- Closes the open side of a small suction impeller in a window cleaning robot and leads the air into it.
- Speed: 26,000 rpm, anticlockwise seen from above; about 5 litres of air a second at 3,100 Pa, damp.
- Datum: upper face of the fan well's floor. The floor is 2 mm thick and has a round inlet of 26.4 mm on the fan's axis.
- Impeller, in nylon 6 with 30% glass: 60 mm across. Nine backward-curved blades point down and end 2.1 mm above the datum. They are 1.2 mm thick at their ends and run from radius 11.9 to 29.2 mm, sweeping about 60 degrees, with rounded ends. The middle line of each is an arc that starts at radius 12.5 mm and has fallen back 34.8 degrees at radius 20.55 mm and 60 degrees at 28.6 mm.
- The two must become one rotor that can be balanced and never comes apart.
- Little air may slip back from the rim to the inlet.
- Quantity: 60,000 a year.

To weld well, the shroud has to be the same plastic as the impeller, so it is moulded in nylon 6 with 30% glass. The rim moves at 82 m/s. A free ring at that speed would carry 1,360 x 82² = 9 MPa, little for this material.

It is a flat disc 60 mm across and 1.5 mm thick, 1 mm above the well's floor. Nine grooves, 0.4 mm deep and following the blades, locate it on them for welding. They are 1.3 mm wide at the bottom and open slightly, so all nine blade ends find their way in together.

A short neck with a 22 mm bore reaches down into the inlet and stops 0.5 mm short of the floor's lower face. The gap round it is about 0.75 mm, so that the rotor doesn't touch. But too much air slips back through it. The gap has an area of 60 mm², and of the fan's 3,100 Pa about 2,200 are left at the neck, because the air under the disc turns with it. That drives 0.6 x 60 mm² x 61 m/s = 2.2 litres a second back, beside the 5 that the fan draws. Before the shroud is made, the neck must grow from about 25 to 25.6 mm outside. This leaves a gap of 0.4 mm and about 1.2 litres a second, and the rotor must then run within 0.3 mm of the inlet's centre. How much really slips back is to be tested.

The mould parts at the grooved face, and nothing is undercut.

CAD program (FreeCAD, mm):

```python
"""Impeller shroud. z points up along the fan's axis; the datum, the upper face of the well's floor, is at z = 44.4."""

import math
import FreeCAD as App
import Part
from FreeCAD import Vector

DRAFT = 1
WELL_Z = 42.4
EYE_R = 11
IMPELLER_R = 30
SHROUD_Z = 45.4
SHEET = 1.5
BLADES = 9
BLADE_T = 1.3
BLADE_SWEEP = 60
GROOVE = 0.4

UP, DOWN = Vector(0, 0, 1), Vector(0, 0, -1)


def polar(r, angle):
    return Vector(r * math.cos(math.radians(angle)), r * math.sin(math.radians(angle)), 0)


def section(*points, origin=Vector(0, 0, 0), out=Vector(1, 0, 0)):
    """A half section in (r, z) to revolve about z. r is measured from origin along out."""
    corners = [origin + out * r + UP * z for r, z in points]
    return Part.Face(Part.makePolygon(corners + corners[:1]))


def blades(thickness, z0, z1, angle=DRAFT):
    """Backward-curved blades for a fan that turns anticlockwise seen from above.

    One blade from z0 to z1, narrowing on the way; a negative angle widens it."""
    r0, r1 = EYE_R + 1.5, IMPELLER_R - 1.4
    start, end = polar(r0, 0), polar(r1, -BLADE_SWEEP)
    centre = Part.Circle(start, polar((r0 + r1) / 2, -0.58 * BLADE_SWEEP), end).Center
    out0, out1 = (start - centre).normalize(), (end - centre).normalize()
    w0 = thickness / 2
    w1 = w0 - (z1 - z0) * math.tan(math.radians(angle))

    # the curved length, clockwise from start to end
    profile = section((-w0, z0), (w0, z0), (w1, z1), (-w1, z1), origin=start, out=out0)
    body = profile.revolve(centre, DOWN, math.degrees(out0.getAngle(out1)))

    # the round ends
    half = [(0, z0), (w0, z0), (w1, z1), (0, z1)]
    cap0 = section(*half, origin=start, out=out0).revolve(start, UP, 180)
    cap1 = section(*half, origin=end, out=out1).revolve(end, DOWN, 180)
    return body.multiFuse([cap0, cap1]).removeSplitter()


top, neck_z = SHROUD_Z + SHEET, WELL_Z + 0.5
shroud = section(
    (EYE_R, neck_z),
    (EYE_R + SHEET - 0.1, neck_z),
    (EYE_R + SHEET, SHROUD_Z),
    (IMPELLER_R, SHROUD_Z),
    (IMPELLER_R, top),
    (EYE_R - 0.1, top),
).revolve(Vector(0, 0, 0), UP, 360)

# grooves that locate the blades for welding
groove = blades(BLADE_T, top - GROOVE, top, -DRAFT)
shroud = shroud.cut([groove.rotated(Vector(0, 0, 0), UP, i * 360 / BLADES) for i in range(BLADES)])

result = shroud.removeSplitter()
Part.show(result)
```
